- The filter basket of a pool cleaner: 16 m³/h of water comes up through its floor and leaves through its sides. It holds 3 litres or 1 kg of wet dirt and is lifted out by hand.
- Datum: its underside, at the intake's centre.
- Intake: a fixed upright throat, 174.5 x 30.5 mm outside with 8 mm corners, ending 10 mm above the datum.
- A rubber flap, 186 x 51.5 x 1.5 mm, shuts the intake from above. Its fixing line lies 24 mm ahead of centre, with points at x = 0 and ±60.
- Springs: two, at x = ±103, bore 14 mm. Fixed stops lie 7.8 mm below the datum, and the basket may sink 3 mm.
- Its loose cover has a 16 mm wide hook at each end, which catches 168.3 mm up.
- Filter cloth: woven polypropylene with 0.15 mm openings, 0.4 mm thick.
- Room: 250 x 124 mm, 166 mm high in the middle, 180 mm at the ends.
- 20,000 a year.

The cloth is polypropylene, so I mould the basket from the same plastic and weld the cloth inside its walls, with no frames or glue. PP also takes the knocks of being emptied.

The body is 232 x 116 mm at the floor and 152 mm high, and holds about 3.7 litres. Its 2.4 mm walls lean out by 1 degree, which frees it from the mould and lets dirt slide out. Twenty-eight windows of 38 x 58 mm give 0.06 m² of filter, so the water crosses it at only about 0.07 m/s. Four slides form them.

A chimney 26 mm high slips over the throat with about 0.45 mm of play and holds the dirt back from the opening. Three bosses beside it carry the flap.

Both end walls rise by 22 mm into ears for lifting. A 50 x 11 mm window in each takes the cover's hook. Two feet, 4.8 mm long, centre the springs and meet the stops after 3 mm.

The model, in CadQuery:

```python
"""Basket."""

from math import atan, degrees, radians, tan
import cadquery as cq

DRAFT = 0.7
LEAN = tan(radians(DRAFT))
FINE = 0.01  # draft of the screw holes
PILOT = 2.8
BOSS = 7.4
SPACER_D, SQUEEZE = 6, 0.85  # a washer that holds rubber is screwed down on a spacer, which is this share of the rubber's thickness
FLOOR_Z = 18
TUB_WALL = 3.2
FLOOR_TOP = FLOOR_Z + TUB_WALL
INTAKE_L = 170
INTAKE_W = 26
FLAP_T = 1.5
SPRING_X = 103
SPRING_D = 16
SPRING_WIRE = 1
SPRING_PEG = 5
BASKET_Z, BASKET_H, BASKET_HALF, BASKET_DEEP, BASKET_WALL, BASKET_LEAN = 34, 152, 116, 58, 2.4, 1
CHIMNEY_H, FLAP_SCREW_Y, FLAP_SCREWS_X, EAR_H, EAR_W = 26, -24, (-60, 0, 60), 22, 64
EAR_WINDOW_H = 11
BASKET_GIVE = 3  # the basket may sink so far on its springs
PANE_W = 38
PANE_H = 58
PANE_PITCH = 43
PANE_ROWS = (43, 106)


def peg(d, z0, z1, points, lean=LEAN):
    """Round bosses or core pins: d across at z0, drafted toward z1."""
    h = abs(z1 - z0)
    cone = cq.Solid.makeCone(d / 2, d / 2 - lean * h, h, cq.Vector(0, 0, z0), cq.Vector(0, 0, 1 if z1 > z0 else -1))
    return cq.Workplane("XY").pushPoints(points).eachpoint(lambda loc: cone.moved(loc), True)


def post(d, z0, z1, points):
    """Bosses that are d across at their tip z0 and grow toward their root z1."""
    return peg(d, z0, z1, points, -LEAN)


def pilot(mouth, end, points):
    """The cored holes for thread-forming screws, at their size half way down."""
    return peg(PILOT + FINE * abs(end - mouth), mouth, end, points, FINE)


def pad(w, l, r, z0, z1, lean=LEAN):
    """A rounded block or pocket: w by l at z0, drafted toward z1."""
    if lean < 0:
        k = -lean * abs(z1 - z0)
        return pad(w + 2 * k, l + 2 * k, r + k, z1, z0, -lean)
    plane = cq.Plane(origin=(0, 0, z0), xDir=(1, 0, 0), normal=(0, 0, 1 if z1 > z0 else -1))
    outline = cq.Sketch().rect(w, l).vertices().fillet(r)
    return cq.Workplane(plane).placeSketch(outline).extrude(abs(z1 - z0), taper=degrees(atan(lean)))


BASKET_FLARE = tan(radians(BASKET_LEAN))
BASKET_FOOT, FLAP_SEAT = FLOOR_TOP + SPRING_PEG + BASKET_GIVE - BASKET_Z, CHIMNEY_H + SQUEEZE * FLAP_T


def basket_body(inset, top):
    return pad(
        2 * (BASKET_HALF - inset + BASKET_FLARE * inset),
        2 * (BASKET_DEEP - inset + BASKET_FLARE * inset),
        8 - inset, inset, top, -BASKET_FLARE,
    )


def basket_windows(plane, count, length):
    """Panes through two opposite walls."""
    return (
        cq.Workplane(plane, origin=(0, 0, sum(PANE_ROWS) / 2))
        .rarray(PANE_PITCH, PANE_ROWS[1] - PANE_ROWS[0], count, 2)
        .box(PANE_W, PANE_H, length)
        .edges("|Y" if plane == "XZ" else "|X")
        .fillet(3)
    )


screws = [(x, FLAP_SCREW_Y) for x in FLAP_SCREWS_X]
springs = [(-SPRING_X, 0), (SPRING_X, 0)]

basket = basket_body(0, BASKET_H + EAR_H).cut(basket_body(BASKET_WALL, BASKET_H + EAR_H + 1))

# The end walls rise into two lifting ears
beside_ear = (
    cq.Workplane("YZ", origin=(-130, 0, 0))
    .polyline([
        (EAR_W / 2, BASKET_H + EAR_H + 1),
        (EAR_W / 2 + 4, BASKET_H),
        (80, BASKET_H),
        (80, BASKET_H + EAR_H + 1),
    ])
    .close()
    .extrude(260)
)
ear_windows = (
    cq.Workplane("YZ", origin=(0, 0, BASKET_H + EAR_H / 2))
    .box(EAR_W - 14, EAR_WINDOW_H, 260)
    .edges("|X")
    .fillet(3)
)
basket = (
    basket.cut(beside_ear)
    .cut(beside_ear.mirror("XZ"))
    .cut(ear_windows)
    .cut(basket_windows("XZ", 5, 150))
    .cut(basket_windows("YZ", 2, 260))
)

# Chimney, flap screw bosses and spring pegs
result = (
    basket.union(pad(INTAKE_L + 10.4, INTAKE_W + 10.4, 10.7, 1, CHIMNEY_H))
    .union(post(BOSS, CHIMNEY_H, 1, screws))
    .union(post(SPACER_D, FLAP_SEAT, CHIMNEY_H - 1, screws))
    .union(peg(SPRING_D - 2 * SPRING_WIRE - 0.4, 1, BASKET_FOOT, springs))
    .cut(pad(INTAKE_L + 5.6, INTAKE_W + 5.6, 8.3, -1, CHIMNEY_H + 1))
    .cut(pilot(FLAP_SEAT, BASKET_WALL, screws))
    .cut(post(8.6, 0, BASKET_FOOT, springs))
)
```
